- Holds a flat heating element in place above a wafer and insulates it, in high vacuum.
- Datum: the stage's axis; x, y across, heat going down.
- Element: FeCrAl track, 2.7 wide and 0.5 thick, wound in half rings on radii from 24 to 73, 7 apart. It gives 886 W at 48 V, reaches about 950 °C and must be free to grow.
- Below: a quartz disc, 184 across, on which the element lies.
- Two live terminals, fixed from above, rise from the element, within x 48.75 to 61.25 and y -11 to -3.
- Three fixed steel posts, 5 across, stand on a 164 mm circle at 30, 150 and 270°.
- A 14 mm shaft turns on the axis.
- A thermocouple, 1.5 across, comes from above at (2, -55) to measure this part.
- Around it: a steel can of 188 bore.
- 30 a year.

The plate touches a live track at about 950 °C. Boron nitride still insulates there, stands quick heating and can be milled with ordinary tools. Alumina would need grinding, and the long winding groove would make that costly.

The disc is 184 across, like the quartz, and 4 thick. Its underside has a groove 4.8 wide and 0.7 deep that follows the track. In the groove's middle, the track has 1.05 mm free on each side and 0.2 in height. The terminals hold it off centre, 128 mm from its far side. FeCrAl grows by about 15 millionths per degree, so at 950 °C that side has moved 128 x 930 x 0.000015 = 1.8 mm, 0.7 more than the play of a groove that follows the cold track exactly. The groove's middle line is therefore drawn 0.7% larger about (55, -8). The track then lies at most 0.9 to one side when cold and 0.9 to the other when hot. Round post holes with a play of 0.5 would make that 1.4, so the post holes are radial slots, 5.1 wide and 6 long. They keep the plate within 0.1 of the axis: 0.9 + 0.1 = 1.0, within the 1.05. That leaves only 0.05, so the track's free growth still needs a test. Ribs of 2.2 mm, but only 0.8 beside the terminals' slot, remain between turns and keep them from touching.

A slot of 14 x 10 goes right through for the terminals, with 0.75 mm or more round them. In the post slots, posts and plate can move against each other by 0.5 along the radius only, where the plate grows. The centre hole of 30 clears the shaft by 8.

The thermocouple's hole is 1.6 across and 2.5 deep.

The part in OpenSCAD (millimetres):

```openscad
// Heater plate. The element lies in the groove of its underside, z 0, on the quartz disc.

$fn = 180;
eps = 0.01;

function polar(radius, angle) = radius * [cos(angle), sin(angle)];
function circle_of(diameter, count, start = 0) =
    [for (k = [0 : count - 1]) polar(diameter / 2, start + k * 360 / count)];

THERMOCOUPLE_AT = [2, -55];
HEATER_FEED_AT = [55, -8];
HEATER_D = 184;
HEATER_BORE = 30;
HEATER_POSTS = circle_of(164, 3, 30);  // the three fixed posts
POST_D = 5;
POST_SLOT = [POST_D + 1, POST_D + 0.1];  // length along the radius, width
HEATER_T = 4;
TRACK_PITCH = 7;
TRACK_GROOVE = [4.8, 0.7];  // width, depth
GROOVE_SCALE = 1.007;  // about the terminals: half of what the hot track grows
TRACK_RADII = [for (k = [0 : 7]) 24 + k * TRACK_PITCH];
TERMINAL_W = 5.5;
TERMINAL_Y = [-3, 5];
THERMOCOUPLE_IN = 2.5;

// The meander's hairpins: the radii of their centres, and the angles where the half rings end
last = len(TRACK_RADII) - 1;
turns = [for (k = [0 : last - 1]) TRACK_RADII[k] + TRACK_PITCH / 2];
ends = [
    180,
    for (k = [0 : last - 1]) abs(180 * (k % 2) + asin(HEATER_FEED_AT.y / turns[k])),
    180
];
open_turn = [
    for (k = [0 : last - 1])
        if (norm(polar(turns[k], -ends[k + 1]) - HEATER_FEED_AT) <= TRACK_PITCH) k
][0];

// An arc is [centre, radius, start, finish]
function half_ring(side, k) =
    [[0, 0], TRACK_RADII[k], side * ends[k], side * ends[k + 1]];

function hairpin(side, k) =
    let (angle = ends[k + 1], sweep = angle > 90 ? 90 : -90)
    [polar(turns[k], side * angle), TRACK_PITCH / 2, side * (angle + 2 * sweep), side * angle];

// One side of the meander, outwards from ring "from" to ring "to"
function meander(side, from, to) = [
    for (k = [from : to])
        each (k < to ? [half_ring(side, k), hairpin(side, k)] : [half_ring(side, k)])
];

function backwards(list) = [for (i = [len(list) - 1 : -1 : 0]) list[i]];
function turned(arcs) = [for (a = backwards(arcs)) [a[0], a[1], a[3], a[2]]];

// The arcs drawn larger about the terminals, which hold the track as it grows
function grown(arcs) = [
    for (a = arcs)
        [HEATER_FEED_AT + GROOVE_SCALE * (a[0] - HEATER_FEED_AT), GROOVE_SCALE * a[1], a[2], a[3]]
];

// Points along a chain of arcs, set off to its right by d
function edge(arcs, d) = [
    for (i = [0 : len(arcs) - 1])
        let (
            a = arcs[i],
            sweep = a[3] - a[2],
            steps = ceil(abs(sweep) * $fn / 360)
        )
        for (k = [(i == 0 ? 0 : 1) : steps])
            a[0] + polar(a[1] + d * sign(sweep), a[2] + k * sweep / steps)
];

module bore(d, z0, z1, at = [[0, 0]]) {
    for (p = at)
        translate([p.x, p.y, z0])
            cylinder(d = d, h = z1 - z0);
}

// A meander of half rings: the inmost and the outmost cross to the other half,
// and one hairpin is left open for the terminals.
module heater_track(width) {
    middle = concat(
        meander(-1, open_turn + 1, last),
        turned(meander(1, 0, last)),
        meander(-1, 0, open_turn)
    );
    larger = grown(middle);
    polygon(concat(edge(larger, width / 2), backwards(edge(larger, -width / 2))));
}

module terminal_window(r = 2) {
    room = TERMINAL_W / 2 + 0.75;
    w = TRACK_PITCH + 2 * room;
    h = TERMINAL_Y[1] - TERMINAL_Y[0] + 2;
    translate(HEATER_FEED_AT + [-w / 2, TERMINAL_Y[0] - 1])
        translate([r, r])
            offset(r = r)
                square([w - 2 * r, h - 2 * r]);
}

// Radial slots keep the plate centred and let it grow.
module post_slots() {
    for (p = HEATER_POSTS)
        translate(p)
            rotate(atan2(p.y, p.x))
                hull()
                    for (side = [-1, 1])
                        translate([side * (POST_SLOT[0] - POST_SLOT[1]) / 2, 0])
                            circle(d = POST_SLOT[1]);
}

difference() {
    cylinder(d = HEATER_D, h = HEATER_T);

    bore(HEATER_BORE, -eps, HEATER_T + eps);

    translate([0, 0, -eps])
        linear_extrude(TRACK_GROOVE[1] + eps)
            heater_track(TRACK_GROOVE[0]);

    translate([0, 0, -eps])
        linear_extrude(HEATER_T + 2 * eps)
            terminal_window();

    translate([0, 0, -eps])
        linear_extrude(HEATER_T + 2 * eps)
            post_slots();
    bore(1.6, HEATER_T - THERMOCOUPLE_IN, HEATER_T + eps, [THERMOCOUPLE_AT]);
}
```
